At the end of a robot's forearm, a piece must join a 50 mm tube to the two side plates of the wrist, square to each other, and pass up to 30 N m. From the plane of the plates' ends, on the tube's axis: the tube's end fitting seats 3 mm behind, with four M4 screws and two 4 mm dowels on a 29 mm circle, the screws on its diagonals and the dowels to either side, level with the axis. The plates are 8 mm thick and 60 mm high, with inner faces 48 mm apart; each has two M4 holes 17 mm above and below the axis and two 5 mm dowel holes at 8 mm, all 6 mm from its end. A roof sheet screws on at the top, M3, 19 mm to each side and also 6 mm from the plates' ends. A cable with a 12 mm plug comes through the middle and dips under a motor just beyond. Five a year, in damp air.

I mill a 6061-T6 block, 48 × 60 mm and 12 mm thick, to fill the space between the plates. Its thickness puts the plates' screws and dowels on its centre line. A 3 mm flange behind widens to 64 mm, covering the tube's end and the plates' ends.

That flange stops 0.2 mm short of the plates. They are placed by their dowels alone, so they can't be pushed askew by a second stop. If one plate takes the whole 30 N m, its dowels, 16 mm apart, carry 1,875 N each. Over 5 × 7 mm in the block that is 54 MPa, well within the alloy.

The cable's way is a slot 13 mm wide and 32 mm high, set low because the cable dips there. It passes the plug and still leaves 1.75 mm of metal to the nearest M4 thread. The side holes end before they meet those of the tube. All holes in the edges are drilled in a jig.

The part in CadQuery (millimetres):

```python
"""Wrist block. z runs along the forearm from the cheeks' ends, y is up; its flange lies between them and the tube."""

from math import cos, radians, sin
import cadquery as cq

UP = (0, 0, 1)
FRONT = (0, -1, 0)


def polar(r, angle):
    return r * cos(radians(angle)), r * sin(radians(angle))


def ring(pcd, count, start=0):
    return [polar(pcd / 2, start + 360 * k / count) for k in range(count)]


def both(v):
    return -v, v


PITCH = {3: 0.5, 4: 0.7}
PRESS = 0.02
PLATE_T = 8
PLUG_HOLES = ring(29, 4, 45)
PLUG_DOWELS = ring(29, 2)
PLUG_DOWEL_SEAT = 6
WRIST_Y = 24
WRIST_HALF = 30
WRIST_BLOCK_T = 12
WRIST_FLANGE = 3
BLOCK_SCREW_ZS = both(17)
ROOF_SCREW_YS = both(19)
BLOCK_DOWEL_ZS = both(8)


def holes(kind, size, mouths, depth, way):
    """Cutters for holes. reamed: size is the diameter. blind (tapped): size is the metric thread."""
    r = size / 2
    if kind == "blind":
        core, bottom = r - PITCH[size] / 2, depth + 2 * PITCH[size]
    else:
        core, bottom = r - 0.05, depth + 1.2
    tool = (
        cq.Workplane("XZ")
        .polyline([(0, 0), (r, 0), (r, depth), (core, depth), (core, bottom), (0, bottom + 0.6 * core)])
        .close()
        .revolve(360, (0, 0, 0), (0, 1, 0))
        .val()
    )
    return cq.Workplane("XY").add([tool.moved(cq.Plane(origin=mouth, normal=way).location) for mouth in mouths])


t, f = WRIST_BLOCK_T, WRIST_FLANGE
base = cq.Workplane("XY", origin=(0, 0, -f))
flange = base.box(2 * (WRIST_Y + PLATE_T), 2 * WRIST_HALF, f - 0.2, centered=(True, True, False))
# for the wrist's lead and its plug, which dip under the motor
opening = base.center(0, -7).rect(13, 32).extrude(t + f).edges("|Z").fillet(6)

end = (
    base.box(2 * WRIST_Y, 2 * WRIST_HALF, t + f, centered=(True, True, False))
    .union(flange)
    .cut(opening)
    .faces(">Z")
    .workplane(origin=(0, 0, t))
    .pushPoints(PLUG_HOLES)
    .hole(4)
)
end = end.cut(holes("reamed", 4 - PRESS, [(x, y, -f) for x, y in PLUG_DOWELS], PLUG_DOWEL_SEAT + 0.5, UP))
end = end.cut(holes("blind", 3, [(x, WRIST_HALF, t / 2) for x in ROOF_SCREW_YS], 7, FRONT))
for s in both(1):
    end = end.cut(holes("blind", 4, [(s * WRIST_Y, y, t / 2) for y in BLOCK_SCREW_ZS], 9, (-s, 0, 0)))
    end = end.cut(holes("reamed", 5 - PRESS, [(s * WRIST_Y, y, t / 2) for y in BLOCK_DOWEL_ZS], 7.5, (-s, 0, 0)))

result = end
```
